- One of four legs of a toy quadcopter, standing in the rotor's wash.
- Datum: rotor axis, x outward from the craft, z = 0 at the arm's axis; the ground is at z = -112.
- Pod above: flat underside at z = -8, from x = -54 to -36.5 and 18 mm wide. Screw holes for 2 mm screws at (-50.6, ±5.9); a locating hole, 2.15 mm wide and 1.2 mm deep, at x = -42.
- Foam pad below, glued on: 18 mm high, a horseshoe open toward the craft, radii 20.4 and 16.4 mm about x = -7.
- Hard landing: 30 N up at x = 9, or 15 N sideways at the ground.
- 80,000 a year; the mould has no slides.

The pod offers a mount well inboard, while the foot belongs under the rotor for a wide stance. The leg therefore leans outward by 17 degrees. Unfilled nylon is chosen because it flexes in a bad landing where a stiffer, brittle plastic would crack.

Two flat struts, 3 mm thick, let the air through and spread by 8 degrees toward the foot, which steadies it sideways. Lean and splay also give the mould its draft: the core rises between the struts and no slide is needed.

In the hard landing the head pivots on its outer edge, and the two screws share 30 x 48 / 11.7, about 120 N. The head is 3 mm thick, with a peg that locates it.

The sole is a 3 mm horseshoe with large radii where it meets the struts. A curved rib under it, 5 mm high, fits inside the pad and gives the glue a wall to hold.

The model, in CadQuery:

```python
"""Leg."""

import math
import cadquery as cq

ARM_Z = 112
CLEAR = 2.2
CUP_DEPTH = 8
POD_END = -54
POD_WALL = 1.2
LEG_SCREWS = [(-50.6, side * 5.9) for side in (-1, 1)]
LEG_PEG_X = -42
LEG_PEG_D = 2
LEG_HEAD_T, STRUT_X, STRUT_W, STRUT_T, STRUT_LEAN, STRUT_SPLAY = 3, -47.5, 9.5, 3, 17, 8
FOOT_R = 20.4
FOOT_X = -7
FOOT_ARCH = -17
FOOT_T = 3
KNEE_R = 9
INSTEP_R = 8
PAD_H, PAD_T = 18, 4
PAD_Z = PAD_H - ARM_Z
TENON_T, TENON_H, TENON_ARC = 1.4, 5, 160


def slope(degrees):
    return math.tan(math.radians(degrees))


def horseshoe(radius, centre, top):
    """A round-nosed wedge that narrows from the foot upward by the struts' splay."""
    return (
        cq.Workplane("XY", origin=(centre - FOOT_R * 2, 0, PAD_Z))
        .slot2D(FOOT_R * 4 + 2 * radius, 2 * radius)
        .extrude(top - PAD_Z, taper=STRUT_SPLAY)
    )


def leg_flank():
    """The leg from the side: head, leaning strut, knee and sole."""
    top, head, sole = -CUP_DEPTH, -CUP_DEPTH - LEG_HEAD_T, PAD_Z + FOOT_T
    back = lambda z: STRUT_X + (head - z) * slope(STRUT_LEAN)
    knee, instep, toe = (back(PAD_Z), PAD_Z), (back(sole) + STRUT_W, sole), FOOT_X + FOOT_R + 1
    flank = (
        cq.Workplane("XZ")
        .polyline([
            (POD_END, top), (POD_END, head), (STRUT_X, head), knee,
            (toe, PAD_Z), (toe, sole), instep, (back(top) + STRUT_W, top),
        ])
        .close()
        .extrude(FOOT_R + 1, both=True)
    )
    for (x, z), radius in ((instep, INSTEP_R), (knee, KNEE_R), ((STRUT_X, head), 0.8)):
        flank = flank.edges("|Y").edges(cq.selectors.NearestToPointSelector((x, 0, z))).fillet(radius)
    return flank


def tenon():
    """The curved rib under the sole, round which the pad is glued."""
    outer = FOOT_R - PAD_T
    inner = outer - TENON_T
    c, s = math.cos(math.radians(TENON_ARC / 2)), math.sin(math.radians(TENON_ARC / 2))
    return (
        cq.Workplane("XY", origin=(FOOT_X, 0, PAD_Z))
        .moveTo(outer * c, -outer * s)
        .threePointArc((outer, 0), (outer * c, outer * s))
        .tangentArcPoint((inner * c, inner * s), relative=False)
        .threePointArc((inner, 0), (inner * c, -inner * s))
        .tangentArcPoint((outer * c, -outer * s), relative=False)
        .close()
        .extrude(-TENON_H, taper=1)
    )


head_top = cq.Workplane("XY", origin=(0, 0, -CUP_DEPTH))
peg = head_top.center(LEG_PEG_X, 0).circle(LEG_PEG_D / 2).extrude(POD_WALL - 0.1)
screw_holes = (
    cq.Workplane("XY", origin=(0, 0, -CUP_DEPTH))
    .pushPoints(LEG_SCREWS)
    .circle(CLEAR / 2)
    .extrude(-LEG_HEAD_T)
)

result = (
    leg_flank()
    .intersect(horseshoe(FOOT_R, FOOT_X, -CUP_DEPTH))
    .cut(horseshoe(FOOT_R - STRUT_T, FOOT_ARCH, -CUP_DEPTH - LEG_HEAD_T))
    .union(tenon())
    .union(peg)
    .cut(screw_holes)
)
```
